Each small load wheel under a pallet stacker's arm turns on a fixed axle, and this is that axle. The wheel has two ball bearings of 20 mm bore, with their centres 52 mm apart. The axle's ends sit in two rocker plates, each 10 mm thick with 20.25 mm holes and inner faces 69 mm apart; a set screw in each plate locks the axle. Outside them, fixed arm plates stand 90 mm apart, and the rocker must swing freely between these. The wheel carries up to 4.75 kN on indoor floors that are sometimes wet. With four wheels a truck, 1,200 axles are needed a year.

Bending is small, because the bearings sit close to the rocker plates. From bearing centre to plate centre is 13.5 mm, so the moment is 2.375 kN x 13.5 mm = 32 N m. A 20 mm round has 785 mm³, which gives 41 MPa. The bearing's bore therefore sets the diameter, not strength.

I turn the axle from C45 bar as one plain cylinder, 19.98 mm in diameter, so the bearings slide on by hand. It needs no shoulder or groove, as the plates hold the wheel's bearings sideways and the set screws hold the axle.

The length is 89 mm. The ends come flush with the rocker plates' outer faces and clear the arm plates by 0.5 mm a side. A 0.5 mm chamfer at each end leads it into the bearings. Zinc plating protects it from wet floors.

CAD program (CadQuery, mm):

```python
"""Load axle."""

import cadquery as cq

LEAD_IN = 0.5  # a chamfer
ARM_CORE_W = 90
AXLE_D = 19.98
BOGIE_HALF = ARM_CORE_W / 2 - 0.5

axle = (
    cq.Workplane("XY")
    .circle(AXLE_D / 2)
    .extrude(BOGIE_HALF, both=True)
    .faces("<Z or >Z")
    .edges()
    .chamfer(LEAD_IN)
)

result = axle
```
